This lid closes a gas-filled sensor cell and ties the length sensor below it to the specimen support above. The cell measures 230 × 100 mm, with a 212 × 74 mm opening and an O-ring laid 80 mm wide in its rim. From the rim's centre, M4 threads lie at x = −93, −24, 32 and 93, y = ±45 mm; 4 mm pins project 4 mm at (−61, −45) and (61, 45).

A 70 mm round neck with a 44 mm bore stands above (−62, −6), with M4 threads on a 26.5 mm radius at 0, 180, 235 and 305°. A sensor mount hangs below (−62, −0.5), with M3 threads on a 16.5 mm radius at 90, 205 and 310°; its 6 mm moving shaft and the support's thermocouple lead, 9 mm in front of the shaft's axis, share a 24 mm opening. An access tube, turned to 34.08 mm to be pressed into a 34 mm hole, enters at (8, −0.5), and a sliding 4 mm key at (−62, −23). The closing furnace presses down with 115 N. Yearly need: 60.

Sensor and support both hang on this piece, so it has to be one stiff, flat plate. It is milled from 6061 in two set-ups, one for each face.

At 11 mm thick it can sink screw heads from both sides. The neck's screws enter from below, and 5.5 mm of metal remains above their heads. The sensor mount's heads sink below the neck's seat, so the neck lies flat.

A recess 1 mm deep centres the neck, and an O-ring groove in its floor surrounds all the neck's screws. The rim's screws lie outside the cell's own O-ring. No screw hole therefore leaks to the outside.

The two pin holes are reamed to 4.03 mm, so the roof returns to its place after service. The access tube's hole runs through the full thickness, to give a press fit its greatest length.

The model, in CadQuery:

```python
"""Cell roof."""

import math
import cadquery as cq

SEAL_W = 2.7
SEAL_DEPTH = 1.5
AXIS_X, AXIS_Y = 93, 88  # furnace and support
SPECIMEN_Y = AXIS_Y - 3.5
HOOK = 9
PROBE_Y = SPECIMEN_Y + HOOK
CELL_X, CELL_Y = 155, 94
CELL_L = 230
CELL_W = 100
ROOF_T = 11
NECK_SEAL = 60
COIL_X = AXIS_X + 70
NECK_Z = ROOF_T - 1
NECK_D = 70
KEY_OFFSET = 17
CHIMNEY_SEAT = 34
CLEARANCE = {3: 3.4, 4: 4.5}
COUNTERBORE = {3: 6.3, 4: 7.8}


def polar(radius, angle):
    return radius * math.cos(math.radians(angle)), radius * math.sin(math.radians(angle))


def ring_of(centre, radius, angles):
    return [(centre[0] + x, centre[1] + y) for x, y in (polar(radius, a) for a in angles)]


# Places on the roof, from its centre
MOUNT_AT = (AXIS_X - CELL_X, PROBE_Y - CELL_Y)
NECK_AT = (AXIS_X - CELL_X, AXIS_Y - CELL_Y)
CHIMNEY_AT = (COIL_X - CELL_X, PROBE_Y - CELL_Y)
KEY_AT = (NECK_AT[0], NECK_AT[1] - KEY_OFFSET)

CELL_RIM = [(x, j * (CELL_W / 2 - 5)) for x in (-93, -24, 32, 93) for j in (-1, 1)]
ROOF_DOWELS = [(j * 61, j * (CELL_W / 2 - 5)) for j in (-1, 1)]
MOUNT_SCREWS = ring_of(MOUNT_AT, 16.5, (90, 205, 310))
NECK_SCREWS = ring_of(NECK_AT, 26.5, (0, 180, 235, 305))

top = cq.Workplane("XY", origin=(0, 0, ROOF_T))
neck_seat = cq.Workplane("XY", origin=(*NECK_AT, NECK_Z))

# Plate, with the bores and the neck screws' counterbores from below
roof = (
    cq.Workplane("XY")
    .rect(CELL_L, CELL_W)
    .extrude(ROOF_T)
    .edges("|Z")
    .fillet(4)
    .pushPoints([MOUNT_AT])
    .circle(24 / 2)
    .cutBlind(ROOF_T)
    .pushPoints(ROOF_DOWELS)
    .circle((4 + 0.03) / 2)
    .cutBlind(ROOF_T)
    .pushPoints([KEY_AT])
    .circle(4.1 / 2)
    .cutBlind(ROOF_T)
    .pushPoints(NECK_SCREWS)
    .circle(CLEARANCE[4] / 2)
    .cutBlind(ROOF_T)
    .pushPoints(NECK_SCREWS)
    .circle(COUNTERBORE[4] / 2)
    .cutBlind(4.5)
)

# Neck recess and its O-ring groove
roof = (
    roof.copyWorkplane(neck_seat)
    .circle((NECK_D + 0.1) / 2)
    .cutBlind(ROOF_T - NECK_Z)
    .copyWorkplane(neck_seat)
    .circle(NECK_SEAL / 2 + SEAL_W - 0.2)
    .circle(NECK_SEAL / 2 - 0.2)
    .cutBlind(-SEAL_DEPTH)
)

# Chimney seat with its lead-in, and the screws from above
roof = (
    roof.copyWorkplane(top)
    .pushPoints([CHIMNEY_AT])
    .cskHole(CHIMNEY_SEAT, CHIMNEY_SEAT + 2 * 0.5, 90)
    .pushPoints(CELL_RIM)
    .cboreHole(CLEARANCE[4], COUNTERBORE[4], 4)
    .pushPoints(MOUNT_SCREWS)
    .cboreHole(CLEARANCE[3], COUNTERBORE[3], ROOF_T - 6)
)

result = roof
```
